Job: close the end of a robot hand's palm. When the fingers wrap a stone they draw it onto this piece, with up to about 190 N. It also ties together the two walls that carry the fingers.

The walls' end faces lie in one plane. Each is 9.5 mm thick, with its middle 19.3 mm from the hand's axis, and has two M4 threads, 10 mm deep, 18 mm either side of the centre. One end face is 56 mm long, the other 96 mm, both centred. A rubber pad of 32 x 100 mm, its long side along the walls, is glued on top and covers part of the screws. The finger roots, when closed, come within 29 mm of the axis on both sides. The plastic covers around it will be cut to suit.

Wet grit gets everywhere. One a year.

A flat plate is enough here, laser-cut from 6061 and anodised. It measures 56 x 116 mm. The width covers both walls and stops 1 mm short of the closed finger roots; the length leaves 8 mm beyond each end of the pad.

The pad has to lie flat over the screws, so their heads are countersunk. An M4 head needs 2.5 mm of depth, so 4.76 mm plate leaves about 2.3 mm beneath it. An M4 x 12 screw then has 7.2 mm of thread in the wall. Four screws, two in each wall, make walls and plate a stiff frame against the fingers' pull.

Bending is mild. Taking 190 N in the middle of the 38.6 mm between the walls, with only 56 mm of the length at work, gives 190 × 38.6 / 4 = 1.8 N·m on 211 mm³, or 9 MPa. The corners have a radius of 3 mm.

The model, in OpenSCAD:

```openscad
// Palm plate.

$fn = 96;

PLATE_5 = 4.76;
PLATE_10 = 9.53;
CLEAR = [[2.5, 2.9], [3, 3.4], [4, 4.5], [5, 5.5], [6, 6.6], [8, 9], [10, 11]];
FINGER_X = 45;
SPINE = [11.5, 20.5];
SLIDE_T = 0.3;
SLIDE_PLAY = 0.12;
WALL_X = FINGER_X - SPINE[1] - SLIDE_T - SLIDE_PLAY;  // outer face of the palm's walls
WALL_TOP_Y = 18;
eps = 0.01;

module block(x0, x1, y0, y1, z0, z1, r) {
    translate([0, 0, z0])
        linear_extrude(z1 - z0)
            offset(r = r)
                translate([x0 + r, y0 + r])
                    square([x1 - x0 - 2 * r, y1 - y0 - 2 * r]);
}

module holes(d, depth, spots) {
    for (p = spots)
        translate([p[0], p[1], -depth - eps])
            cylinder(d = d, h = depth + 2 * eps);
}

// For ISO 10642 heads.
module countersinks(m, depth, spots) {
    holes(lookup(m, CLEAR), depth, spots);
    for (p = spots)
        translate([p[0], p[1], -m])
            cylinder(r1 = 0.12 * m, r2 = 1.12 * m + eps, h = m + eps);
}

WALL_MID = WALL_X - PLATE_10 / 2;
WALL_TOPS = [for (x = [-WALL_MID, WALL_MID], y = [-WALL_TOP_Y, WALL_TOP_Y]) [x, y]];

module palm() {
    difference() {
        block(-28, 28, -58, 58, 0, PLATE_5, r = 3);
        translate([0, 0, PLATE_5])
            countersinks(4, PLATE_5, WALL_TOPS);
    }
}

palm();
```
